- Twelve of these carry the guide rollers of a forklift's telescopic mast, 720 a year.
- Each stands square on a steel plate and is fixed permanently in a 25 mm hole. Eight stand on plate 15 thick and four on 25. The back of the hole can be reached for fixing; the front can't once the roller is near. Behind the 15 mm plates the next stage's wear pads slide past with 0.3 mm to spare, so nothing may stand proud there.
- The roller has a bore of 45 and an inner ring 22 wide. The ring must start 2 mm off the plate, so that the outer ring turns freely.
- The tread's middle is 16.5 mm from the plate, and carries up to 17.5 kN across the stub.
- A plastic wear pad closes the front. Its peg, 20.08 across and 12 long, is pressed in along the axis over a 0.5 mm shim, and its rim keeps the roller on.
- Rollers must be replaceable with hand tools.

Welding from behind suits the access, so the stub is S355, which welds without preheating at this size. A spigot of 24.9 enters the hole by 11 mm. In the 15 mm plate that leaves 4 mm behind it for a plug weld, which is ground flush so that the pads pass.

A collar, 56 across and 2 thick, sits on the plate and sets the roller's distance. The seat is 44.96, so the roller slides on by hand. It ends 24.2 from the plate, 0.2 beyond the inner ring, so the shim and pad rest on the stub and don't pinch the ring.

The peg's hole is 20 across and 14 deep, 2 deeper than the peg, so the peg never bottoms.

At the plate the load bends the stub with 17.5 kN × 16.5 mm = 289 Nm. The spigot alone would see 190 N/mm², and the collar shares the load. Everything is round, so it is turned from the roller's end, then held in soft jaws for the spigot.

The model, in CadQuery:

```python
"""Roller stub. Its spigot is plug-welded in the plate; its origin lies on the plate's face, and z points to the roller."""

import cadquery as cq

STUB_D = 25
STUB_SEAT_D = 45
ROLLER_W = 22
PAD_SEAT_L = 14
STUB_TOP = 2 + ROLLER_W + 0.2

seat, top = STUB_SEAT_D / 2 - 0.02, STUB_TOP
stub = (
    cq.Workplane("XZ")
    .polyline([
        (0, -11), (STUB_D / 2 - 0.55, -11), (STUB_D / 2 - 0.05, -10.5), (STUB_D / 2 - 0.05, 0),
        (28, 0), (28, 2), (seat, 2), (seat, top - 0.6), (seat - 0.6, top),
        (10.5, top), (10, top - 0.5), (10, top - PAD_SEAT_L), (0, top - PAD_SEAT_L),
    ])
    .close()
    .revolve(360, (0, 0, 0), (0, 1, 0))
)

result = stub
```
